- Ties a rotary actuator to a welded joint piece of a robot's arm. The same flange is used at elbow and wrist.
- Datum: the actuator's axis and its mounting face.
- Actuators: 104 and 96 mm across, with the same face: a 40 mm spigot, 4 mm high, and four M8 threads 13 mm either side of the middle and 36 mm up and down.
- Two 10 mm dowels on the vertical line, 66 mm apart, stand 12 mm proud; their spacing may be off by some tenths.
- Behind: two 12 mm cheeks of structural steel, upright, 44 mm apart inside, are welded on. The screws go in between them.
- A 36 mm encoder sits in the actuator's tail, and must come out rearward.
- Peak torque 335 N m. At the elbow, the arm's cylinder can also bend the joint: with 2,470 N m when it pushes, and with 2,890 N m when it holds against a push from outside.
- 80 a year.

The flange is a ring of 16 mm S355, which welds to the cheeks without trouble. Its outside is 96 mm, so it doesn't stand out past the smaller actuator. The hole of 41 mm clears the spigot, and the encoder comes out through it.

The M8 screws lie 9 mm inside the cheeks' inner faces. That short lever keeps the plate stiff, and their 13 mm heads still clear the cheeks by 2.5 mm. A fillet inside would foul the heads, and one outside has no ledge to lie on: 36 mm up, the ring reaches only 31.7 mm from the middle, and the cheeks' outer faces lie at 34 mm. So beside the screws the cheeks are bevelled on the outside and welded through.

Under 2,890 N m of bending, two screws pull with 2,890 / 0.072 / 2 = 20 kN each. On the lever of 9 mm that would make about 485 MPa in a plate of 12 mm, across the dowel's slot, where S355 yields at 355 MPa. So the flange is 16 mm thick, which brings this down to about 275 MPa. The extra 4 mm lie on the cheeks' side: the cheeks' designer is asked to make them 4 mm shorter, at elbow and wrist. The screws are M8 x 25 of class 10.9: tightened to about 25 kN, they keep the joint shut.

The dowels carry the torque: 335 / 0.066 = 5.1 kN each, or 42 MPa over the 12 mm that they stand proud. One has a reamed hole. The other has a radial slot, 12 mm long, so both bear although their spacing varies. But the reamed hole ties the flange to its dowel, and a middle hole of 40.3 mm would leave the spigot only 0.15 mm of play all round: with that dowel 0.3 mm out of place, the flange wouldn't go on. So the middle hole is 41 mm, which leaves 0.5 mm all round; the dowels alone place the flange.

The outline is laser-cut. The dowel seats are machined, since a laser's edge would let the joint rattle when the load turns.

The model, in build123d:

```python
"""Connector flange."""

import math
from build123d import *

CLEAR = {3: 3.4, 4: 4.5, 5: 5.5, 6: 6.6, 8: 9, 10: 11}
SIDES = (-1, 1)  # near, far
FLANGE_BACK, FLANGE_FACE = -4, 12  # toward the cheeks, and against the actuator
DOWEL = (10, 20)
DOWEL_SLOT, DOWEL_SLOT_DEPTH = 12, 13  # length; depth where it is blind
CONNECTOR_D = 96
ROLL_BOLTS = [(y, z) for y in (-13, 13) for z in (-36, 36)]


def polar(r, degrees, about=(0, 0)):
    return (about[0] + r * math.cos(math.radians(degrees)), about[1] + r * math.sin(math.radians(degrees)))


def bearing(a, b):
    return math.degrees(math.atan2(b[1] - a[1], b[0] - a[0]))


def circle_of(d, count, start=0, about=(0, 0)):
    return [polar(d / 2, start + 360 * k / count, about) for k in range(count)]


def outline(*corners, bevel=False):
    """A face from its corners; a third number rounds the corner, or bevels it."""
    runs = []
    for before, corner, after in zip(corners[-1:] + corners[:-1], corners, corners[1:] + corners[:1]):
        at = Vector(*corner[:2])
        if len(corner) < 3 or not corner[2]:
            runs.append([at])
            continue
        back, on = (Vector(*before[:2]) - at).normalized(), (Vector(*after[:2]) - at).normalized()
        half, r = math.radians(back.get_angle(on)) / 2, corner[2]
        leg = r if bevel else r / math.tan(half)
        crown = [] if bevel else [at + (back + on).normalized() * (r / math.sin(half) - r)]
        runs.append([at + back * leg, *crown, at + on * leg])
    return joined(runs)


def joined(runs):
    """A face from arcs (three points), bevels (two) and corners (one), with straight lines between them."""
    edges = []
    for run, following in zip(runs, runs[1:] + runs[:1]):
        if len(run) > 1:
            edges.append(Edge.make_three_point_arc(*run) if len(run) == 3 else Edge.make_line(*run))
        if (following[0] - run[-1]).length > 1e-6:
            edges.append(Edge.make_line(run[-1], following[0]))
    face = Face(Wire(edges))
    return face if face.normal_at().Z > 0 else -face


def slot(a, b, width):
    """A face with round ends about a and b."""
    turn = bearing(a, b)
    return joined([[Vector(*polar(width / 2, turn + t, end)) for t in arc] for end, arc in ((a, (90, 180, 270)), (b, (-90, 0, 90)))])


CUT = Mode.SUBTRACT
ORIGIN = [(0, 0)]


def pad(faces, z0, z1, plane=Plane.XY, mode=Mode.ADD):
    """Extrudes one face or several between two heights over a plane."""
    faces = faces if isinstance(faces, list) else [faces]
    extrude([plane.offset(min(z0, z1)) * face for face in faces], abs(z1 - z0), dir=plane.z_dir, mode=mode)


def boss(d, z0, z1, at=ORIGIN, plane=Plane.XY, mode=Mode.ADD):
    pad([Face(Wire.make_circle(d / 2, Plane(origin=point))) for point in at], z0, z1, plane, mode)


def bore(d, z0, z1, at=ORIGIN, plane=Plane.XY):
    boss(d, z0, z1, at, plane, CUT)


def spin(*profile, at=ORIGIN, plane=Plane.XY, mode=Mode.ADD):
    """Revolves a profile of (radius, height, chamfer) about the plane's normal."""
    body = Solid.revolve(Plane.XZ * outline(*profile, bevel=True), 360, Axis.Z)
    add([plane * Pos(*point) * body for point in at], mode=mode)


def ring(outer, inner, z0, z1, chamfer=0.0):
    spin((inner / 2, z0, chamfer), (outer / 2, z0, chamfer), (outer / 2, z1, chamfer), (inner / 2, z1, chamfer))


CASE_DOWELS = circle_of(66, 2, 90)


def slot_ends(points):
    """The centres of the ends of the second dowel's slot."""
    return [polar(s * (DOWEL_SLOT - DOWEL[0]) / 2, bearing(*points), points[1]) for s in SIDES]


def dowel_seats(points, face, thickness, plane=Plane.XY):
    """A hole for one of an actuator's dowels and a radial slot for the other: both carry torque, whatever their distance."""
    bore(DOWEL[0], face, face + thickness, points[:1], plane)
    pad(slot(*slot_ends(points), DOWEL[0]), face, face + min(thickness, DOWEL_SLOT_DEPTH), plane, CUT)


with BuildPart() as part:
    ring(CONNECTOR_D, 41, FLANGE_BACK, FLANGE_FACE)  # clear of the 40 mm spigot: the dowels place the flange
    bore(CLEAR[8], FLANGE_BACK, FLANGE_FACE, ROLL_BOLTS)
    dowel_seats(CASE_DOWELS, FLANGE_FACE, FLANGE_BACK - FLANGE_FACE)  # from the actuator's face, right through

result = part.part
```
